Inside a sealed aluminium box, and at three places outdoors on its back, bundles of wire up to 15 mm thick have to be tied to walls 2 mm thick that may not be pierced. Each anchor is in place before the box is powder-coated, takes a nylon cable tie 3.6 mm wide and 1.2 mm thick round the bundle, and must stand a tug of about 20 N away from the wall. One box has 35 of them, which makes 1.75 million a year.

A hat-shaped strip does this without a hole in the wall. The wires lie along its top and the tie passes underneath. It is 38 mm long, 8 mm wide and 6 mm high, in 1.5 mm sheet, so the tunnel is 4.5 mm high and a 1.2 mm tie still threads easily after coating.

The flanks slope at 45°, which bends without sharp corners, and each end has a flat foot of about 8 mm for the weld. Taken as a simple beam of 21 mm, the top sees 20 × 21 / 4 = 105 N mm on a section of 3 mm³, or 35 MPa.

5052 welds to the aluminium wall. At 1.75 million a year the strip is blanked and formed on a multi-slide, with its length along the grain so that the bends don't crack.

The model, in FreeCAD:

```python
"""Tie bridge. A wire lies along it, and its tie passes under it."""

import math

import FreeCAD as App
import Part
from FreeCAD import Vector

TIE_BRIDGE, TIE_BRIDGE_T, TIE_BRIDGE_TOP = (38, 8, 6), 1.5, 12  # welded to the box's walls, so that these stay closed


def folded(middle, thickness, radius):
    """Section of a bent sheet, from the corners of its middle line and its inside radius."""
    across = Vector(0, 1, 0)
    middle_radius = radius + thickness / 2
    edges, starts, ends = [], [], []
    for offset in (thickness / 2, -thickness / 2):
        direction = (middle[1] - middle[0]).normalize()
        point = middle[0] + across.cross(direction) * offset
        starts.append(point)
        for before, corner, after in zip(middle, middle[1:], middle[2:]):
            a = (corner - before).normalize()
            b = (after - corner).normalize()
            half_turn = a.getAngle(b) / 2
            reach = middle_radius * math.tan(half_turn)
            crown = corner + (b - a).normalize() * (middle_radius / math.cos(half_turn) - middle_radius)
            bend_start = corner - a * reach + across.cross(a) * offset
            bend_middle = crown + across.cross((a + b).normalize()) * offset
            bend_end = corner + b * reach + across.cross(b) * offset
            edges.append(Part.LineSegment(point, bend_start).toShape())
            edges.append(Part.Arc(bend_start, bend_middle, bend_end).toShape())
            point = bend_end
        direction = (middle[-1] - middle[-2]).normalize()
        end = middle[-1] + across.cross(direction) * offset
        edges.append(Part.LineSegment(point, end).toShape())
        ends.append(end)
    edges.append(Part.LineSegment(*starts).toShape())
    edges.append(Part.LineSegment(*ends).toShape())
    return Part.Face(Part.Wire(Part.sortEdges(edges)[0]))


length, width, height = TIE_BRIDGE
low, high = TIE_BRIDGE_T / 2, height - TIE_BRIDGE_T / 2
half = [(TIE_BRIDGE_TOP / 2, high), (TIE_BRIDGE_TOP / 2 + high - low, low), (length / 2, low)]
middle = [Vector(x, -width / 2, z) for x, z in [(-x, z) for x, z in half[::-1]] + half]
bridge = folded(middle, TIE_BRIDGE_T, TIE_BRIDGE_T).extrude(Vector(0, width, 0))

result = bridge
Part.show(result)
```
